- Four of these join the tubes of a cage round a cinema camera, one at each corner. Sliding them along the uprights sets the camera's height for balance.
- The datum lies midway between two uprights, with x out of the cage, y across the pair and z along them.
- Uprights: carbon tubes of 14.96 mm outside, at y = ±13.5 mm, running through.
- Cross tube: the same size, along x. It ends at x = -16 mm and is joined for good.
- The uprights must come loose and hold again with one tool, from outside the cage.
- Room: 25 mm outward, where the gimbal's arm passes.
- Load: 5.4 kg of camera at 3 g. If two corners take it all, that is 80 N each along the uprights.
- 160 a year, used outdoors.

Carbon tube can't be tapped and hates point loads, so the clamp has to grip all round. I mill it from 6061-T6, with two 15 mm bores for the uprights and a 6.2 mm gap between them. One M4 screw in the middle, from outside, draws the gap shut on both tubes. The clamp is anodised, because bare aluminium corrodes against carbon in the wet.

Even at 1.5 kN of screw force and a friction of 0.15, the two tubes hold 2 × 0.15 × 1,500 = 450 N, against 80.

The body is 48 mm across the pair, 20 mm high and 21 mm thick, so the screw's head stays well inside the room. A 20 mm square stem reaches inward, with a socket 16 mm deep in which the cross tube is bonded. The M4 thread ends short of that socket. The outer jaw has two windows 5 mm wide, and a 4 mm lug with a slotted eye stands at one end.

CAD program (OpenSCAD, mm):

```openscad
// Corner clamp. +x points out of the cage.

$fn = 96;
eps = 0.01;

PITCH = 0.7;      // M4
CLEARANCE = 4.5;  // M4
CAGE_TUBE_D = 15;
UPRIGHT_Y = 13.5;
CORNER = [10.5, 24, 10];
CORNER_STEM = 32;
CORNER_SOCKET = 16;
CORNER_THREAD = 8;
PINCH_GAP = 6.2;
CORNER_WINDOW = [7.5, 5, 4];  // the centre of the windows' round inner end, their width and floor
CORNER_LUG = [2, 9];          // the lug's half thickness and length
CORNER_EYE = [-28.5, 3, 4];   // its eye

x = CORNER[0];
y = CORNER[1];
z = CORNER[2];
start = CORNER_WINDOW[0];
width = CORNER_WINDOW[1];
floor_x = CORNER_WINDOW[2];
half = CORNER_LUG[0];
length = CORNER_LUG[1];
eye_y = CORNER_EYE[0];
eye_w = CORNER_EYE[1];
eye_z = CORNER_EYE[2];

function unit(v) = v / norm(v);
function xy(p) = [p[0], p[1]];

// The points of an arc of radius r that rounds the corner p between a and b.
function corner_arc(a, p, b, r, steps = 24) =
    let (
        u = unit(a - p),
        v = unit(b - p),
        angle = acos(u * v) / 2,
        centre = p + unit(u + v) * r / sin(angle),
        from = p + u * r / tan(angle) - centre,
        first = atan2(from[1], from[0]),
        turn = sign(u[1] * v[0] - u[0] * v[1]) * (180 - 2 * angle)
    )
    [for (i = [0:steps]) centre + r * [cos(first + turn * i / steps), sin(first + turn * i / steps)]];

// A polygon with rounded corners; a third number is that corner's own radius.
module outline(points) {
    n = len(points);
    polygon([
        for (i = [0:n - 1])
            let (p = points[i])
            each len(p) > 2
                ? corner_arc(xy(points[(i + n - 1) % n]), xy(p), xy(points[(i + 1) % n]), p[2])
                : [p]
    ]);
}

// A slot between the centres a and b of its round ends.
module slot(a, b, w) {
    hull()
        for (p = [a, b])
            translate(p) circle(d = w);
}

// A blind thread, with the core hole that runs on under it.
module tapped(d, depth) {
    core = d - PITCH;
    end = depth + 2 * PITCH;
    rotate_extrude()
        polygon([
            [0, -eps], [d / 2, -eps], [d / 2, depth],
            [core / 2, depth], [core / 2, end], [0, end + 0.3 * core]
        ]);
}

// Two bores and the gap between them, which the middle screw draws shut.
module upright_bores(h) {
    for (side = [-1, 1])
        translate([0, side * UPRIGHT_Y, 0])
            cylinder(d = CAGE_TUBE_D, h = 2 * h + 2 * eps, center = true);
    cube([PINCH_GAP, 2 * UPRIGHT_Y, 2 * h + 2 * eps], center = true);
}

lug = [
    [-x, 5 - y, 5], [-half, -y - 1, 3.5], [-half, -y - length],
    [half, -y - length], [half, -y - 1, 3.5], [x, 5 - y, 5]
];

difference() {
    translate([0, 0, -z])
        linear_extrude(2 * z)
            outline(concat([
                [x, y, 9], [-x, y, 9], [-x, z, 3.5],
                [-CORNER_STEM, z], [-CORNER_STEM, -z], [-x, -z, 3.5]
            ], lug));

    // windows
    translate([floor_x, 0, 0])
        rotate([90, 0, 90])
            linear_extrude(x)
                for (way = [-1, 1])
                    slot([way * start, 0], [way * y, 0], width);

    // eye of the lug
    translate([-half - eps, 0, 0])
        rotate([90, 0, 90])
            linear_extrude(2 * half + 2 * eps)
                slot([eye_y, -eye_z], [eye_y, eye_z], eye_w);

    upright_bores(z);

    // socket in the stem
    translate([-CORNER_STEM - eps, 0, 0])
        rotate([0, 90, 0])
            cylinder(d = CAGE_TUBE_D, h = CORNER_SOCKET + eps);

    // middle screw
    rotate([0, 90, 0])
        cylinder(d = CLEARANCE, h = x + eps);
    translate([-PINCH_GAP / 2, 0, 0])
        rotate([0, -90, 0])
            tapped(4, CORNER_THREAD);
}
```
